A flat advertising screen sits in a round, conical robot body, and the gap between them needs a neat lining. The screen's case is 260 x 452 x 40 mm with 18 mm corners. The middle of its face is 269 mm ahead of the cone's axis and 714 mm above the floor, and its top leans forward by 3 degrees. The cone's radius is 255 mm at 305 mm high and 328 mm at 1,085 mm. Its ABS panel has a window of 268.2 x 462.2 mm with 22.1 mm corners, centred 715 mm high. The screen must slide out forward for service. The lining carries no load except visitors' fingers. 40 a year.

The lining is a ring of even thickness whose front edge follows a cone. That can be cut flat: an ABS strip, lasered with its curved edge, bent hot round a form and painted. It needs no mould, and ABS bonds well to the ABS panel.

Across the window there are 268.2 - 260 = 8.2 mm to share: on each side 1 mm of play for the screen, 3 mm of wall and 0.1 mm of adhesive. The inside is therefore 262 mm wide. It is 456 mm high, because the leaning case takes up about 453.5 mm and needs a little over 1 mm above and below.

The back edge lies in one plane, 222 mm ahead of the axis. The front edge ends just under the cone's surface. So the strip is about 92 mm deep at the top middle and 16 mm at the lower corners. Its butt joint is at the bottom middle. A standing visitor looks down on the 14 mm of it that lie ahead of the glass, so it is filled and sanded flush before painting.

The part in CadQuery (millimetres):

```python
"""Screen hood. A strip bent into a ring: it lines the window, and closes the gap between the flat screen and the round cone."""

import math
import cadquery as cq

BASE_TOP = 305
CONE_TOP = 1085
CONE_R0 = 255
CONE_R1 = 328
LEAN = math.degrees(math.atan2(CONE_R1 - CONE_R0, CONE_TOP - BASE_TOP))
SCREEN_W = 260
SCREEN_H = 452
SCREEN_CORNER = 18
SCREEN_Z = 714
SCREEN_GAP = 1
HOOD_W, HOOD_H, HOOD_Z, HOOD_T, HOOD_BACK, HOOD_SEAM = SCREEN_W + 2 * SCREEN_GAP, SCREEN_H + 4 * SCREEN_GAP, SCREEN_Z + SCREEN_GAP, 3, 222, 0.2  # width and height inside, height of the middle, wall, back edge and joint


def tan(a):
    return math.tan(math.radians(a))


UP = (0, 0, 1)
FORE = (1, 0, 0)


def cone_r(z):
    return CONE_R0 + (z - BASE_TOP) * tan(LEAN)


def hood_outline(out):
    """The hood's inside, grown by out; its x is the robot's y, and its y the height."""
    return (
        cq.Sketch()
        .push([(0, HOOD_Z)])
        .rect(HOOD_W + 2 * out, HOOD_H + 2 * out)
        .reset()
        .vertices()
        .fillet(SCREEN_CORNER + SCREEN_GAP + out)
        .reset()
    )


def hood_front(y, z):
    """The hood's edge lies just under the cone's surface."""
    return math.sqrt((cone_r(z) - HOOD_T / 4) ** 2 - y ** 2)


offcuts = []
for edge in hood_outline(HOOD_T / 2).edges().vals():
    stations = [(edge.positionAt(k / 4), edge.tangentAt(k / 4).cross(cq.Vector(UP)) * HOOD_T) for k in range(5)]
    rails = [
        cq.Edge.makeSpline([cq.Vector(hood_front(p.x, p.y), p.x + side * n.x, p.y + side * n.y) for p, n in stations])
        for side in (1, -1)
    ]
    offcuts.append(cq.Solid.extrudeLinear(cq.Face.makeRuledSurface(*rails), cq.Vector(FORE) * CONE_R1))

back = cq.Workplane("YZ", origin=(HOOD_BACK, 0, 0))
part = (
    back.placeSketch(hood_outline(HOOD_T))
    .extrude(CONE_R1 - HOOD_BACK)
    .cut(back.placeSketch(hood_outline(0)).extrude(CONE_R1 - HOOD_BACK))
)
for offcut in offcuts:
    part = part.cut(cq.Workplane(obj=offcut))
part = part.cut(
    cq.Workplane("XY")
    .box(CONE_R1, HOOD_SEAM, 4 * HOOD_T)
    .translate((HOOD_BACK, 0, HOOD_Z - HOOD_H / 2))
)

result = part
```
